A gear on a vertical spindle may turn 195 degrees each way from its middle position and no further, or a cable is overwound. Since that is more than one turn in all, a fixed peg alone cannot stop it. Design the piece that goes between gear and housing.

Datum is the gear's top face and axis. A lock nut of 32 mm diameter stands on the axis. A screw head, 8.5 mm across and 5 mm high, stands on the gear at 28 mm radius. A fixed deck is 6 mm above the gear, with a 36 mm hole round the nut. Two 6 mm pins hang from it to 1 mm above the gear, at 37 mm radius, 46.8 degrees to each side of the point opposite the screw's middle position. The drive can stall at 25 N m. Light grease, 60 a year.

A loose ring with one tab solves it. The screw head pushes the tab round until the tab meets a pin; on the way back it travels most of a turn before it meets the tab's other side.

The ring is laser cut from 5 mm S235 and blackened. Under the deck it has 1 mm of play, and it cannot lift out because its 43 mm outside is larger than the deck's hole. The 32.3 mm bore turns freely on the nut. The rim clears the screw head by 2.2 mm.

The tab reaches 41 mm radius, past the pins' centres, while the screw head passes inside them. Its 10 mm width sets the angle: with these pins it stops the gear at 195 degrees.

At a stall the pin presses on the tab's flank with 25 / 0.0361 = 690 N. It acts 9.7 mm outside the screw head's contact, so bending there is 690 x 9.7 / 83 = 81 MPa, safe for mild steel.

The model, in CadQuery:

```python
"""Stop ring. Lies loose on the gear, round the lock nut."""

import cadquery as cq

RING_BORE = 32.3
RING_D = 43
RING_T = 5
TAB_W = 10
TAB_R = 41

tab = cq.Workplane("XY").box(TAB_R, TAB_W, RING_T, centered=(False, True, False))

ring = (
    cq.Workplane("XY")
    .circle(RING_D / 2)
    .extrude(RING_T)
    .union(tab)
    .edges("|Z")
    .fillet(1.5)
    .faces(">Z")
    .workplane(origin=(0, 0, 0))
    .hole(RING_BORE)
)

result = ring
```
